We need a support for the 21.3 mm PVC water pipe on each side of a hand-turned fill valve. A plating bench takes four, so 80 a year.

Measure from the valve's middle, on the pipe's axis. The deck, 12.7 mm polypropylene sheet, lies 32 mm below. The valve's union nut ends 38 mm along the pipe and needs 24 mm of free travel to come off, so keep clear up to 62 mm. On the tightest side an elbow begins at 79 mm.

The supports go on the deck before any pipe does. Each pipe then enters endwise, with its end bare, and must stay free to slide.

I allow 80 N on the end of the valve handle, 43 mm from the middle. That puts up to 65 N sideways on one support, at the pipe's axis. Alkaline cleaner and dilute sulphuric acid splash here, at 15 to 50 °C.

The support has to hold the pipe sideways, let it slide, and fit between a union nut's travel and an elbow. I rout it from polypropylene, which stands both splashes and can be welded straight to the deck, so no screw pierces the sheet. Offcuts of the deck's own 12.7 mm sheet will do. With its near face at 62 mm, it ends at 74.7 mm and leaves 4.3 mm to the elbow.

The pipe enters endwise, so the eye can be a closed ring with no cap or screws. It is 22.5 mm across, 1.2 mm over the pipe, which leaves the pipe free to slide.

There is 10 mm of plastic round the eye, and the sides run straight down from it to a foot 42.5 mm wide. The 65 N acts 32 mm above the weld: 65 × 32 / (12.7 × 42.5² / 6) = 0.5 MPa. I allow 3.5 MPa at a polypropylene weld.

The part in OpenSCAD (millimetres):

```openscad
// Saddle. The pipe runs along z, and the foot lies toward -y.
// z = 0 is the face toward the valve, 62 mm from the valve's middle.

$fn = 192;

SHEET = 12.7;
DECK_Z = 927;
HOLE_ROWS = [959, 1190, 1421];
FILL_OD = 21.3;  // 1/2 in
FILL_Z = HOLE_ROWS[0];
SADDLE_WALL = 10;
PIPE_PLAY = 1.2;
eps = 0.01;

function eye_d(od) = od + PIPE_PLAY;

height = FILL_Z - DECK_Z;
radius = eye_d(FILL_OD) / 2 + SADDLE_WALL;

difference() {
    linear_extrude(SHEET)
        union() {
            circle(radius);
            translate([-radius, -height])
                square([2 * radius, height]);
        }
    translate([0, 0, -eps])
        cylinder(d = eye_d(FILL_OD), h = SHEET + 2 * eps);
}
```
